We want the cushion for a forearm rest on which patients lean while a machine steps their legs. It lies on a plywood board of 290 x 122 mm with corners of 24 mm radius. The board's top is the datum for height, its middle for length. A 1 mm leathercloth cover is drawn over cushion and board together and fixed under the board. An upright hand grip, 29 mm in diameter, stands 163 mm ahead of the middle. A patient may put 450 N on one rest for a whole session, and the arm shouldn't creep forward onto the grip. The same cushion should serve left and right arms. Quantity: 600 a year.

450 N over the whole 290 x 122 mm is only 13 kPa, but a forearm touches less than that, say 250 x 70 mm, which makes 26 kPa. So the foam needs depth, to let the arm sink in, and firmness as well: seat foam that bears some 4 kPa at 40% compression would be pressed flat on the board. This foam must bear about 26 kPa at 40%, which leaves 19 mm under the elbow. I give it 32 mm under the elbow and 50 mm under the wrist. The 18 mm rise lies between 10 mm behind the middle and 55 mm ahead of it, so an arm that slides forward has to climb. Radii of 90 mm at the foot and top of the ramp keep it from pressing as an edge. They spread the climb by 12 mm at each end, so that it runs from 22 mm behind the middle to 67 mm ahead.

The outline is the board's own. Covered, it ends 2.5 mm short of the hand grip. The upper edges are rounded to 13 mm, so the leathercloth draws over the straight ones without a crease. Round the corners a flat sheet has cloth to spare: at the wrist end 126 mm of it would have to go round a board corner of 38 mm. The cover therefore needs a sewn dart at each corner. Both sides are alike, which lets one shape serve either arm.

A stepped, rounded block is slow to cut cleanly from sheet. It is moulded in foam, which needs only one simple mould for all 600, and glued to the board.

CAD program (CadQuery, mm):

```python
"""Forearm foam.

x runs forward to the hand grip. z = 0 is the underside of the 12 mm board, so the board's top, on which the foam lies, is z = 12.
"""

import cadquery as cq

BOARD_T = 12
FOAM_T = 32
PAD_EDGE = 13
ARM_PAD, ARM_PAD_CORNER, ARM_PAD_RISE, ARM_PAD_RAMP = (290, 122), 24, 18, (-10, 55)


def arm_outline(grow=0):
    return (
        cq.Sketch()
        .rect(ARM_PAD[0] + 2 * grow, ARM_PAD[1] + 2 * grow)
        .vertices()
        .fillet(ARM_PAD_CORNER + grow)
        .reset()
    )


bottom = BOARD_T
grow = 0

low = BOARD_T + FOAM_T + grow
cushion = (
    cq.Workplane("XZ", origin=(0, ARM_PAD[1], 0))  # it rises under the wrist
    .polyline([
        (-ARM_PAD[0], bottom),
        (ARM_PAD[0], bottom),
        (ARM_PAD[0], low + ARM_PAD_RISE),
        (ARM_PAD_RAMP[1], low + ARM_PAD_RISE),
        (ARM_PAD_RAMP[0], low),
        (-ARM_PAD[0], low),
    ])
    .close()
    .extrude(2 * ARM_PAD[1])
    .edges("|Y")
    .filter(lambda e: ARM_PAD_RAMP[0] - 1 < e.Center().x < ARM_PAD_RAMP[1] + 1)
    .fillet(90)
)
cushion = cushion.intersect(cq.Workplane("XY").placeSketch(arm_outline(grow)).extrude(100))
cushion = (
    cushion.edges()
    .filter(lambda e: e.BoundingBox().zmin > bottom + 1 and e.BoundingBox().ylen < ARM_PAD[1] - 1)
    .fillet(PAD_EDGE + grow)
)

result = cushion
```
